Needed: the washer under the mounting bolt of a belt tensioner, 100,000 a year, exposed to splash in an engine bay.

The bolt is M10, class 10.9, with a 16 mm round head whose lower edge is rounded by 0.4 mm. It pulls 21 kN. Behind the washer lies a mild steel plate, 33 mm across. In its middle sits the end of a soft steel spindle with a 10.5 mm bore, flared out to 15.6 mm and flush with the plate. Behind the plate, the spindle's solid shoulder reaches 19.4 mm across. The head must not sink into the flared end. There is 11 mm between the plate and the pulley in front, and the bolt head takes 8.5 mm of it.

Without a washer the bolt head would rest almost wholly on the flared end: its flat is about 15.2 mm across and the flare 15.6 mm. The washer has to be hard and stiff enough to bridge that soft ring and pass load to the plate around it.

It is blanked from C45, hardened and tempered, and coated with zinc flake. Under the head, 21 kN on about 95 mm² is 220 MPa, well within tempered steel.

At 2 mm thick, the load spreads at roughly 45° from 15.2 to 19.2 mm across, about the width of the solid shoulder behind the plate. The stack of washer and head is then 10.5 mm, which leaves 0.5 mm to the pulley. The hole is 10.5 mm like the spindle's, and the outside matches the plate at 33 mm.

The part in FreeCAD (millimetres):

```python
"""Bolt washer."""

import FreeCAD as App
import Part
from FreeCAD import Vector

BOLT_HOLE = 10.5
PLATE_D = 33
WASHER_T = 2

plate = Part.makeCylinder(PLATE_D / 2, WASHER_T)
rims = [e for e in plate.Edges if isinstance(e.Curve, Part.Circle)]
plate = plate.makeFillet(0.4, rims)

hole = Part.makeCylinder(BOLT_HOLE / 2, WASHER_T + 2, Vector(0, 0, -1))

result = plate.cut(hole)
Part.show(result)
```
